Two forks hang on a cross shaft behind the back plate of a lifting carriage. At each end a bracket welded to that plate holds the shaft. Distances are back from the plate's rear face, heights from the floor with the forks down.

- Shaft: 38.1 mm, axis 83.5 back and 560 high. It slides in from the side, through both brackets, and must line up after welding.
- A cover plate on the outer face shuts the shaft in, with two M8 screws 38 mm above and below the axis. They reach 18.7 mm in.
- A load guard, 105 to 113 back and 620 to 900 high, is welded between the brackets.
- The load begins 126 back.
- Force on each bracket: 8.7 kN backwards and 5.9 kN down.
- 120 a year.

Shaft, cover plate and load guard can all hang on one flat bracket, plasma-cut from S355. It is 25.4 thick, so the M8 screws get their full 18.7 mm of thread and the shaft a long seat. The two forces add up to 10.5 kN, which presses on that seat with 10.5 kN / (38.1 x 25.4) = 11 MPa.

The weld edge is 155 high, from 480 to 635. Bending there is 5.9 kN x 83.5 / (25.4 x 155² / 6) = 5 MPa. The backward pull adds 8.7 kN / (25.4 x 155) = 2 MPa. That makes 7 MPa, so the weld is lightly loaded.

Above the shaft the outline narrows to an arm that rises to 900 and carries the guard. Its back edge is 121 from the plate, 5 mm short of the load.

The 38.5 mm shaft hole is drilled in line through both brackets once the carriage is welded. Cut beforehand, the holes would move with the welds and the shaft could jam.

The model, in CadQuery:

```python
"""Carriage ear. y runs back, and the plate's rear face lies at y = FRAME_BACK (594.05), not at 0; z is the height from the floor."""

import cadquery as cq

T_DECK = 19.05
T_HEAVY = 25.4
SIDES = (-1, 1)  # below and above the shaft's axis
FRAME_Y = 575
FRAME_BACK = FRAME_Y + T_DECK
REST_TUBE = (63.5, 6.35, 12)
FORK_T = 40
FORK_BACK = FRAME_BACK + REST_TUBE[0]
SHAFT_HOLE = 38.5
SHAFT_Y = FORK_BACK + FORK_T / 2
SHAFT_Z = 560
KEEPER_PITCH = 76
EAR_Z = (480, 635)
EAR_BACK = 715
BACKREST_Z = (620, 900)

KEEPER_HOLES = [(0, s * KEEPER_PITCH / 2) for s in SIDES]

ear = (
    cq.Workplane("YZ")
    .polyline([(FRAME_BACK, EAR_Z[0]), (SHAFT_Y - 20, EAR_Z[0]), (EAR_BACK, SHAFT_Z - 35), (EAR_BACK, BACKREST_Z[1]), (SHAFT_Y, BACKREST_Z[1]),
               (SHAFT_Y - 20, EAR_Z[1] + 40), (FRAME_BACK, EAR_Z[1])])
    .close()
    .pushPoints([(SHAFT_Y, SHAFT_Z)])
    .circle(SHAFT_HOLE / 2)
    .pushPoints([(SHAFT_Y + y, SHAFT_Z + z) for y, z in KEEPER_HOLES])
    .circle(8 / 2)
    .extrude(T_HEAVY / 2, both=True)
)

result = ear
```
